In a robot's elbow, M12 screws clamp an aluminium casting to a gearbox. Their heads would sink into the aluminium, so something must spread the force.

Datum: the elbow's axis and the casting's flat inner face.

- One part serves five screws, on a 254 mm circle at −24°, −8°, 8°, 24° and 40°. Four such groups fill the circle.
- Each screw is preloaded to 70 kN; its head is 18 mm across.
- Mean pressure on the aluminium: 150 MPa at most.
- The flat face ends at 138.5 mm radius.
- A motor, 232 mm across, stands on the same face. Its fixing lugs, 20 mm wide, lie at −37° and 53°.
- The screws can be up to 8 mm longer than the joint itself needs.
- The casting's hollow round the motor is open to the outside air, which can be damp; 0 to 55 °C.
- 1,600 a year.

A bare head in a 13.5 mm hole bears on 111 mm², which makes 630 MPa. That is too much for cast aluminium, but quenched and tempered 42CrMo4 stands it.

One arc for five screws uses the face better than single washers. It runs from 117 to 138 mm radius, which leaves 1 mm to the motor and 0.5 mm to the end of the face. From −31° to 47° it covers 2,930 mm² after the holes, so five screws press 350,000/2,930 = 120 MPa on the casting. The ends stop about 2 mm short of the motor's lugs.

The thickness is 6 mm, so that the arc carries the force out between the heads and the screws need only 6 mm more length. The piece is flat with five plain holes. It is laser-cut from sheet that is already tempered, so nothing warps in a later hardening. Damp air reaches it, so it is then blackened, like the screws, and lightly oiled to slow rust.

CAD program (build123d, mm):

```python
"""Clamp segment."""

import math
from types import SimpleNamespace as Sizes
from build123d import *

CLEAR = {3: 3.4, 4: 4.5, 5: 5.5, 6: 6.6, 8: 9, 10: 11, 12: 13.5, 16: 17.5, 24: 26}
ELBOW_GEAR = Sizes(wall=40, carrier=290, circle=254, screw=12, screws=20, screw_length=65, recess=221, length=196, case=360, rim=440, rim_from=30, rim_to=66,
                   rim_circle=414, rim_screw=12, rim_screws=20, rim_screw_length=50, rim_tapped=True, module=2, sun=15, planet=45, pins=84, mesh=(18, 36))
ELBOW_SCREW_ANGLES = (-24, -8, 8, 24, 40)  # four such groups; the motor's lugs stand between them
CLAMP_SEGMENT = (234, 276, 6)
SEGMENT_END = 7
CUT = Mode.SUBTRACT


def polar(r, angle, centre=(0, 0)):
    return centre[0] + r * math.cos(math.radians(angle)), centre[1] + r * math.sin(math.radians(angle))


def circle_of(d, count, start=0.0, centre=(0, 0)):
    return [polar(d / 2, start + 360 * k / count, centre) for k in range(count)]


def outline(points):
    """A closed sketch through (x, y) points; a third number rounds that corner, and a list is a spline through its points."""
    flat = [q for p in points for q in (p if isinstance(p, list) else [p])]
    strokes, k = [], 0
    for p in points:
        if isinstance(p, list):
            strokes.append((Vector(p[0]), Edge.make_spline([Vector(q) for q in p]), Vector(p[-1])))
            k += len(p)
            continue
        here = Vector(p[:2])
        if len(p) > 2 and p[2]:
            a, b = ((Vector(flat[j % len(flat)][:2]) - here).normalized() for j in (k - 1, k + 1))
            half = math.radians(a.get_angle(b)) / 2
            start, end = here + a * (p[2] / math.tan(half)), here + b * (p[2] / math.tan(half))
            strokes.append((start, Edge.make_three_point_arc(start, here + (a + b).normalized() * (p[2] / math.sin(half) - p[2]), end), end))
        else:
            strokes.append((here, None, here))
        k += 1
    edges = []
    for (_, curve, end), (start, _, _) in zip(strokes, strokes[1:] + strokes[:1]):
        edges += [curve] * (curve is not None) + ([Edge.make_line(end, start)] if (end - start).length > 1e-6 else [])
    return Face(Wire(edges))


def turn(points, at=Plane.XY, mode=Mode.ADD, angle=360):
    """Revolves a half section (r, z) about a work plane's z."""
    return revolve(at.location * (Plane.XZ * outline(points)), Axis(at.origin, at.z_dir), angle, mode=mode)


def boss(d, z0, z1, at=Plane.XY, spots=((0, 0),), mode=Mode.ADD):
    """Extrudes a circle at each spot from z0 to z1."""
    circles = [Face(Wire.make_circle(d / 2, Plane(at.from_local_coords((*p, z0)), at.x_dir, at.z_dir))) for p in spots]
    return extrude(circles, z1 - z0, dir=at.z_dir, mode=mode)


def bore(d, z0, z1, at=Plane.XY, spots=((0, 0),)):
    return boss(d, z0, z1, at, spots, CUT)


def spun(at, angle):
    return Plane(at.location * Rot(0, 0, angle))


def carrier_spots(gear):
    if gear is ELBOW_GEAR:
        return [polar(gear.circle / 2, quarter + a) for quarter in (0, 90, 180, 270) for a in ELBOW_SCREW_ANGLES]
    return circle_of(gear.circle, gear.screws, 180 / gear.screws)


inner, outer, thick = CLAMP_SEGMENT
first, last = ELBOW_SCREW_ANGLES[0] - SEGMENT_END, ELBOW_SCREW_ANGLES[-1] + SEGMENT_END
with BuildPart() as clamp:
    turn([(inner / 2, 0), (outer / 2, 0), (outer / 2, thick), (inner / 2, thick)], spun(Plane.XY, first), angle=last - first)
    bore(CLEAR[ELBOW_GEAR.screw], -1, thick + 1, spots=carrier_spots(ELBOW_GEAR)[:len(ELBOW_SCREW_ANGLES)])

result = clamp.part
```
